This sheet closes the underside of a display robot's body, which stands in the rain. Take the body's centre as datum. Edge trims leave an opening 340 mm wide and 710 mm long. Four cross tubes, 30 mm wide, lie at 300 and 55 mm behind and at 115 and 300 mm ahead; each has M4 threads at 153 mm either side, whose heads stand 1 mm proud. An equipment tray, 292 × 275 mm, hangs under the floor, centred 177.5 mm behind, on M4 screws that pass through the floor into the two rear tubes at 100 mm either side. Its equipment, 278 mm wide and lying 85 to 280 mm behind the centre, must come down with it. A drip cover stays on the floor, on M3 screws at 157.5 mm either side, 152 and 262 mm behind. The mast drains 30 mm ahead. Six a year.

The floor carries little more than itself and the drip cover, so 1.5 mm aluminium is enough; it weighs about 0.7 kg and needs no paint. At six a year, one laser cut makes outline, window and holes.

- **Outline:** 338 × 708 mm leaves 1 mm all round inside the trims. The sheet hangs on the heads of the threads, 1 mm below the tubes, so rain can leave at every edge.
- **Window:** 286 × 215 mm. Its front and rear edges line up with the inner faces of the two rear tubes. The equipment passes with 4 mm to spare on each side and 5 mm at the rear, and the tray still laps the sheet by 3 mm at the sides.
- **Screws:** eight 4.5 mm holes hold the floor itself. Four more let the tray's screws through, so the tray comes down while the floor stays up.
- **Drains:** three 8 mm holes, one of them right under the mast.

The part in CadQuery (millimetres):

```python
"""Floor."""

import cadquery as cq

SIDES = (-1, 1)
CLEAR = {2.5: 2.9, 3: 3.4, 4: 4.5, 5: 5.5, 6: 6.6, 8: 9, 10: 11}
BODY_W = 400
BODY_L = 770
PANEL_T = 1.5
TRIM = 30
RAIL_W = 30
LOW_TRIM_L = BODY_L - 2 * TRIM - 1
END_TRIM_L = BODY_W - 2 * TRIM - 1
MAST_Y = 30
SEAT_BEARER = 85
BEARER_Y = (-300, MAST_Y - SEAT_BEARER, MAST_Y + SEAT_BEARER, 300)
FLOOR_SCREW_X, SERVICE_SCREW_X = 153, 100
SERVICE_W = 292
SERVICE_LAP = 3
SERVICE_Y, SERVICE_L = sum(BEARER_Y[:2]) / 2, BEARER_Y[1] - BEARER_Y[0] + RAIL_W
SERVICE_SCREWS = [(s * SERVICE_SCREW_X, y) for s in SIDES for y in BEARER_Y[:2]]
DRAIN = 8
DRAIN_AT = ((0, MAST_Y), (-150, 80), (150, 80))
ROOF_W = 300
ROOF_T = 1
ROOF_Y = (-282, -132)
ROOF_FLANGE = 14
ROOF_SCREWS = [(s * (ROOF_W + ROOF_FLANGE + ROOF_T) / 2, sum(ROOF_Y) / 2 + k * 55) for s in SIDES for k in SIDES]

opening = (
    cq.Workplane("XY", origin=(0, SERVICE_Y, 0))
    .rect(SERVICE_W - 2 * SERVICE_LAP, SERVICE_L - 2 * RAIL_W)
    .extrude(PANEL_T)
    .edges("|Z")
    .fillet(3)
)

floor = (
    cq.Workplane("XY")
    .rect(END_TRIM_L - 1, LOW_TRIM_L - 1)
    .extrude(PANEL_T)
    .edges("|Z")
    .fillet(3)
    .cut(opening)
)

for d, points in (
    (CLEAR[4], [(s * FLOOR_SCREW_X, y) for s in SIDES for y in BEARER_Y] + SERVICE_SCREWS),
    (CLEAR[3], ROOF_SCREWS),
    (DRAIN, DRAIN_AT),
):
    floor = floor.faces(">Z").workplane(origin=(0, 0, 0)).pushPoints(points).hole(d)

result = floor
```
